On a sweeping robot's litter bin, a 10 mm pin through each side wall drives the link that opens the tailgate. The walls are 1.9 mm stainless 304, too thin to hold the pin alone, so each needs a local reinforcement on its inner face. The link runs beside it, its near face 5.3 mm in from the wall. If the tailgate jams, the tipping drive can put about 1,100 N on one pin. Wet litter lies against the part. The shop needs 160 a year.

In the bare wall the pin would press with 1,100 / (10 × 1.9) = 58 MPa, and the link's offset would rock it in a hole only 1.9 mm long. A disc 4.76 mm thick brings the bearing length to 6.7 mm and the pressure to 17 MPa. It also leaves 0.5 mm of running room to the link.

The disc is 44 mm across, so its weld lies well away from the hole and spreads the rocking load over more of the thin wall. I keep to 304, like the wall, for a sound weld and no rust under wet litter.

It is cut from plate by laser, with its 10.3 mm hole in the same pass. A round part can be welded on at any angle.

CAD program (build123d, mm):

```python
"""Bin boss."""

from build123d import *

T5 = 4.76
PIN_D = 10


def outline(corners, grow=0):
    """A sketch through corners (u, v) or (u, v, radius), grown all round."""
    with BuildSketch() as sketch:
        Polygon(*[c[:2] for c in corners], align=None)
        for u, v, radius in (c for c in corners if len(c) > 2):
            fillet(sketch.vertices().sort_by_distance((u, v, 0))[0], radius)
        if grow:
            offset(amount=grow)
    return sketch.sketch


def rect(u0, u1, v0, v1, radius=0):
    return [(u, v, radius) if radius else (u, v) for u, v in ((u0, v0), (u1, v0), (u1, v1), (u0, v1))]


def turned(profile, mode=Mode.ADD):
    """Revolves a half section (radius, z) about z."""
    revolve(Plane.XZ * outline(profile), Axis.Z, mode=mode)


profile = rect(PIN_D / 2 + 0.15, 22, 0, T5)

with BuildPart() as part:
    turned(profile)

result = part.part
```
